Four copper posts carry heater current through the steel floor of a vacuum chamber, at up to 10 V. Each needs a bush that insulates it from the floor and forms part of the vacuum seal. At 12 machines a year that makes 48.

The floor is 18 mm thick with a 16 mm hole. Round the hole, its top has a recess 21.2 mm across and 1.55 mm deep with a 16 × 2 O-ring in it. The post has a 12 mm stem and a 22.2 mm head, whose flat underside must sit 4 mm above the floor. A second O-ring, 12 × 2, seals under the head. Both rings are FKM rubber. Below the floor, a separate insulating washer lies against the underside.

A disc spring pulls the head down with about 3 kN and follows any settling. Hot sources stand close by: expect an estimated 178 °C at the bush's upper end with one running, 215 °C with both.

The bush is turned from unfilled polyimide rod, which insulates and keeps about 40 MPa of strength even at 260 °C. PEEK rod is much cheaper, suits high vacuum and melts only at 343 °C. But PEEK softens above 143 °C: at 215 °C it has some 20 to 25 MPa of strength left, no margin over the 22 MPa that the flange bears. Polyimide takes up water from the air, which would come out in the vacuum, so each bush is baked dry at 150 °C shortly before it is fitted.

It has a flange on the floor and a sleeve in the hole. The sleeve is 15.9 mm outside and 12.1 mm in the bore, which leaves 1.9 mm of plastic between post and steel. It is 17 mm long in an 18 mm floor, so it never touches the washer below and the whole clamping force goes through the flange.

The flange is 4 mm high. Its top has a seat 17.4 mm across and 1.55 mm deep, which squeezes the post's 2 mm O-ring by 22%. That ring lies at the bush's hot end, and FKM is good to about 200 °C, 15 °C too little with both sources running. So the seals' designer is asked for an FFKM ring here, also 12 × 2, of a grade for 250 °C or more. FFKM swells more with heat, but the seat has room: the cord fills 75% of it cold and, some 15% bigger at 215 °C, about 86%. The flange's flat underside closes the floor's own O-ring recess. Outside that recess a 25 mm flange bears on 138 mm², so 3 kN gives 22 MPa on average. At the recess's edge it is more, as the post's head reaches only 0.5 mm beyond that edge. Creep at that stress when hot is to be tested.

Upward the flange tapers from 25 to 22.2 mm, the size of the post's head, so no uncooled lip sticks out into the sources' heat.

CAD program (CadQuery, mm):

```python
"""Insulating bush, turned from unfilled polyimide rod."""

import cadquery as cq

DECK_T = 18
POWER_HEAD_D = 22.2
BUSH_D = 25
BUSH_T = 4
BUSH_SLEEVE = 16
RING_SEAT = 1.55
POST_RING_SEAT = 17.4

# its flange tapers to the post's head, so that no uncooled lip stands in the source's heat
result = (
    cq.Workplane("XZ")
    .polyline([
        (12.1 / 2, 1 - DECK_T),
        ((BUSH_SLEEVE - 0.1) / 2, 1 - DECK_T),
        ((BUSH_SLEEVE - 0.1) / 2, 0),
        (BUSH_D / 2, 0),
        (BUSH_D / 2, 0.5),
        (POWER_HEAD_D / 2, BUSH_T),
        (12.1 / 2, BUSH_T),
    ])
    .close()
    .revolve(360, (0, 0), (0, 1))
    .faces(">Z")
    .workplane(origin=(0, 0, BUSH_T))
    .hole(POST_RING_SEAT, RING_SEAT)
)
```
